The control box on our welding positioner needs its removable front; 20 a year.

Measure from the middle of the box's outline, seen from outside. The box is 600 wide and 520 high over its walls. Four tabs inside have M6 threads at 278 either side and 200 up or down; they stand 2 proud of the walls' edge. A foam seal, 3 thick and 14 wide, goes between the walls' edge and your part; it is cut away over the tabs.

It carries an emergency stop button for a 22 mm hole, and an M6 earth stud. An inverter warms the box, so air must enter through a filter unit, 240 × 130, mounted on the inside by four M5 screws at 224 × 114 centres.

The shop is dusty, and the box should keep to IP54. Electricians take the front off with a hand key.

With tabs to rest on, the front can be a flat plate. I laser-cut it from 2 mm S235 with all its openings and paint it; there's nothing to fold.

It is 612 × 532, so it laps the walls by 6 all round and covers the seal. The tabs stop it 2 off the walls, which squeezes the foam by a third, however hard the four M6 screws are tightened. Their holes are 6.6.

Air comes in through five slots, 200 × 10 at a pitch of 22, centred 170 below the middle. The filter covers them from behind, and its screws have holes of 5.5.

The stop button's hole, 22.3 across, lies 180 left and 150 up, well clear of the filter. The earth stud has a hole at 200 left and 100 down, so the painted plate is earthed by a lead and not through its screws. Before painting I mask a circle of 16 round that hole on the inside, as the lead's lug needs bare metal.

The part in FreeCAD (millimetres):

```python
"""Box cover."""

import FreeCAD as App
import Part
from FreeCAD import Vector

PLATE = 10  # radius of the corners
CLEAR = {3: 3.2, 4: 4.5, 5: 5.5, 6: 6.6, 8: 9, 10: 11, 12: 13.5, 16: 17.5, 20: 22, 24: 25}  # ISO 273
BOX = (600, 520, 200)
BOX_T = 2
BOX_TAB = 40
BOX_M = 6
VENT = (200, 10)
VENT_PITCH = 22
VENTS = 5
COVER_VENT = (0, -170)
COVER_LAP = 6
FILTER_SCREWS = (224, 114)
FILTER_M = 5
STOP_AT, STOP_HOLE = (-180, 150), 22.3
COVER_EARTH = (-200, -100)


def grid_of(across, along, centre=(0, 0)):
    return [(centre[0] + a * across / 2, centre[1] + b * along / 2) for a in SIDES for b in SIDES]


SIDES = (-1, 1)
COVER_SCREWS = grid_of(BOX[0] - BOX_TAB - 2 * BOX_T, BOX[1] - 3 * BOX_TAB)


def holes(points, d):
    return [Part.makeCylinder(d / 2, BOX_T, Vector(x, y, 0)) for x, y in points]


def slot(x, y, length, width):
    r = width / 2
    a = length / 2 - r
    p1, p2 = Vector(x - a, y - r, 0), Vector(x + a, y - r, 0)
    p3, p4 = Vector(x + a, y + r, 0), Vector(x - a, y + r, 0)
    wire = Part.Wire([
        Part.LineSegment(p1, p2).toShape(),
        Part.Arc(p2, Vector(x + a + r, y, 0), p3).toShape(),
        Part.LineSegment(p3, p4).toShape(),
        Part.Arc(p4, Vector(x - a - r, y, 0), p1).toShape(),
    ])
    return Part.Face(wire).extrude(Vector(0, 0, BOX_T))


length, width = BOX[0] + 2 * COVER_LAP, BOX[1] + 2 * COVER_LAP
cover = Part.makeBox(length, width, BOX_T, Vector(-length / 2, -width / 2, 0))
cover = cover.makeFillet(PLATE, [e for e in cover.Edges if e.BoundBox.ZLength > BOX_T / 2])

cuts = holes([*COVER_SCREWS, COVER_EARTH], CLEAR[BOX_M])
cuts += holes(grid_of(*FILTER_SCREWS, COVER_VENT), CLEAR[FILTER_M])
cuts += holes([STOP_AT], STOP_HOLE)
for i in range(VENTS):
    cuts.append(slot(COVER_VENT[0], COVER_VENT[1] + (i - (VENTS - 1) / 2) * VENT_PITCH, *VENT))

result = cover.cut(cuts)
Part.show(result)
```
